One AAA cell in an instrument for room-temperature labs needs a contact for its minus end. The contact also carries a soldered lead at up to 0.9 A.

It sits on a plastic wall with a rounded top, 2.0 mm thick there and 2.26 mm thick 6.5 mm further down. The floor is 7.7 mm below the top. Behind the wall, two plastic cheeks stand 4.2 mm apart, centred on the contact.

From the middle of the wall's top, the cell's axis lies 11 mm to one side and 3.75 mm down. Its end face is 3.5 mm in front of the wall's mid-plane, and can come 0.6 mm closer before a stop. Some cells have a recessed minus pole. On the other side, the next contact is centred 8 mm away.

It must stay put and keep its pressure as cells are changed. We need 3,000 a year.

The contact has to hold itself on the wall and press on a pole 11 mm to the side. One piece of 0.2 mm spring steel does both. It is laser-cut, which needs no blanking tool, then formed and nickel-plated against corrosion.

**Clip.** The 2.0 mm gap is spread by up to 0.26 mm as the wall thickens, so the legs grip. The rear leg widens to 4.6 mm at two barbs, which bite about 0.2 mm into each cheek. They slope below, to slide in, and are square above, to resist being pulled out.

**Wing.** Against the cell it runs 10.2 mm at 13°, which brings it 10.2 × sin 13° = 2.3 mm forward to the pole. It tapers from 5 to 3 mm, so the tip enters a recessed pole.  It is formed further out than it sits, which gives the pressure. Bent to only 13°, it would touch the pole without pressing. It is formed at 22°, as the program draws it, so that the cell pushes it back 10.2 × (sin 22° − sin 13°) = 1.5 mm, against about 2.5 N.

Inside bend radii of 0.8 and 1 mm, at least four thicknesses, spare the hard strip from cracking.

CAD program (FreeCAD, mm):

```python
"""Minus contact, drawn as it is formed, without a cell."""

import math
import FreeCAD as App
import Part
from FreeCAD import Vector

STRIP = 0.2
CLIP_BEND = 0.8
CLIP_GAP = 2
CLIP_WIDE = 4
CLIP_LEG = 6.5
WING_ROOT = 2.3
WING_LONG = 10.2
WING_WIDE = 5
WING_TIP = 3
WING_BEND = 1
WING_ANGLE = 22  # as formed; the cell pushes it back to 13°
CLIP_BARB = (0.3, 1.5)
WING_RISE = WING_LONG * math.sin(math.radians(WING_ANGLE))


def rounded_block(grow):
    half = CLIP_GAP / 2 + grow
    block = Part.makeBox(2 * half, CLIP_WIDE, CLIP_LEG + grow, Vector(-half, -CLIP_WIDE / 2, -CLIP_LEG))
    edges = [e for e in block.Edges
             if e.CenterOfMass.z > grow - 1e-5 and abs(e.CenterOfMass.x) > half - 1e-5]
    return block.makeFillet(CLIP_BEND + grow, edges)


def make_plus_contact():
    """A strip bent over its wall, whose top is at the origin; two barbs hold its back leg."""
    clip = rounded_block(STRIP).cut(rounded_block(0))
    points = [Vector(CLIP_GAP / 2, side * (CLIP_WIDE / 2 + out), up - CLIP_LEG)
              for side, out, up in ((1, 0, 0), (1, *CLIP_BARB), (-1, *CLIP_BARB), (-1, 0, 0))]
    barbs = Part.Face(Part.makePolygon(points + points[:1])).extrude(Vector(STRIP, 0, 0))
    return clip.fuse(barbs).removeSplitter()


arm = CLIP_WIDE / 2

x, middle = -CLIP_GAP / 2 - STRIP / 2, WING_WIDE / 2 - CLIP_LEG
angle = math.radians(WING_ANGLE)
tip = Vector(x - WING_RISE, -WING_ROOT - WING_LONG * math.cos(angle), -CLIP_LEG)

# The strip's two sides share the centre of the bend
bend = WING_BEND + STRIP / 2
centre = Vector(x - bend, -WING_ROOT + bend * math.tan(angle / 2), -CLIP_LEG)


def around(a):
    return Vector(math.cos(a), -math.sin(a), 0)


def side_points(offset):
    radius = bend + offset
    return (
        Vector(x + offset, arm, -CLIP_LEG),
        centre + around(0) * radius,
        centre + around(angle / 2) * radius,
        centre + around(angle) * radius,
        tip + around(angle) * offset,
    )


a0, a1, a2, a3, a4 = side_points(STRIP / 2)
b0, b1, b2, b3, b4 = side_points(-STRIP / 2)
profile = Part.Wire([
    Part.LineSegment(a0, a1).toShape(),
    Part.Arc(a1, a2, a3).toShape(),
    Part.LineSegment(a3, a4).toShape(),
    Part.LineSegment(a4, b4).toShape(),
    Part.LineSegment(b4, b3).toShape(),
    Part.Arc(b3, b2, b1).toShape(),
    Part.LineSegment(b1, b0).toShape(),
    Part.LineSegment(b0, a0).toShape(),
])
wing = Part.Face(profile).extrude(Vector(0, 0, WING_WIDE))

outline = [Vector(0, y, middle + side * wide / 2)
           for side in (-1, 1)
           for y, wide in ((tip.y - 0.1, WING_TIP), (-WING_ROOT - 1, WING_WIDE), (arm, WING_WIDE))[::-side]]
wing = wing.common(Part.Face(Part.makePolygon(outline + outline[:1])).extrude(Vector(-6, 0, 0)))

result = wing.fuse(make_plus_contact()).removeSplitter()
Part.show(result)
```
